Three of these rods stand in a drill's feed hub, and the operator pulls on a ball at the end of each.

Lengths start at the floor of the hub's socket. The socket is 9.5 mm across and about 9 mm deep; an M8 thread, 12 mm deep, lies beneath its floor. That floor is 17.8 mm from the feed shaft's axis, and the socket leans 24° out of the plane in which the hub turns. The ball has an M8 thread ending 21 mm deep, a flat back 16 mm across, and its centre 20 mm beyond that back.

A full feed needs 11.2 N m at the shaft, for no more than 80 N at the ball's centre. The rods are gripped with damp, oily hands, and they are in plain view. At three a machine, 30,000 a year.

11.2 N m at 80 N asks for a radius of 140 mm. A rod 127.5 mm long between its shoulders brings the ball to 17.8 + 147.5 x cos 24° = 153 mm, and the pull to about 73 N.

The body is 9.45 mm thick and fills the socket. Bending is then greatest at the socket's mouth, in the full section: about 120 MPa. Standing on its thread alone, the rod would carry some 300 MPa in the 7.2 mm neck beside it.

Each end steps down to M8, 11 mm long in the hub and 19 mm in the ball. A short plain neck at each shoulder is where the rolled thread runs out.

With 30,000 a year, both ends are extruded on a header from C45 wire and the threads are rolled, so no metal is cut away. Chrome keeps damp hands from rusting the rod.

The part in build123d (millimetres):

```python
"""Feed rod. M8 is rolled on both ends, and runs out before each shoulder."""

from math import dist
from build123d import *

PLAY = 0.05
LEAD_IN = 0.5
COARSE = {3: 0.5, 4: 0.7, 5: 0.8, 6: 1, 8: 1.25, 10: 1.5, 12: 1.75}
HANDLE_REACH = 167
FEED_ROD_D = 9.5
KNOB_NECK = (16, 20)
HANDLE_SEAT = 19.5
FEED_ROD_THREAD = 11
KNOB_STUD = 19
ROD_RUN_OUT = 1.5 * COARSE[8]
ROD_BLANK = 8 - 0.65 * COARSE[8]
FEED_ROD_L = HANDLE_REACH - KNOB_NECK[1] - HANDLE_SEAT


def turned(profile, mode=Mode.ADD, r=0):
    """Revolves (radius, z) points about z; the corners off the axis may be rounded."""
    with BuildSketch(Plane.XZ) as half:
        Polygon(*profile, align=None)
        if r:
            fillet(half.vertices().filter_by(lambda corner: corner.X > 0), r)
    revolve(half.sketch, Axis.Z, mode=mode)


def shaft_profile(start, *steps, lead=LEAD_IN, edge=0):
    """The (radius, z) corners of a shaft; each step is a diameter and the z at which it ends. Lead chamfers its ends, edge its shoulders."""
    profile = [(0, start), (steps[0][0] / 2 - lead, start), (steps[0][0] / 2, start + lead)]
    for (d, z), (next_d, _) in zip(steps, steps[1:]):
        a, b, c = d / 2, next_d / 2, min(edge, abs(next_d - d) / 2)
        profile += [(a, z), (max(b - c, a), z), (b, z + c)] if b > a else [(a, z - c), (max(a - c, b), z), (b, z)]
    d, end = steps[-1]
    profile += [(d / 2, end - lead), (d / 2 - lead, end), (0, end)]
    return [p for k, p in enumerate(profile) if dist(p, profile[k - 1]) > 1e-6]


def stepped(start, *steps, **chamfers):
    turned(shaft_profile(start, *steps, **chamfers))


with BuildPart() as rod:
    stepped(-FEED_ROD_THREAD, (8, -ROD_RUN_OUT), (ROD_BLANK, 0), (FEED_ROD_D - PLAY, FEED_ROD_L),
            (ROD_BLANK, FEED_ROD_L + ROD_RUN_OUT), (8, FEED_ROD_L + KNOB_STUD))

result = rod.part
```
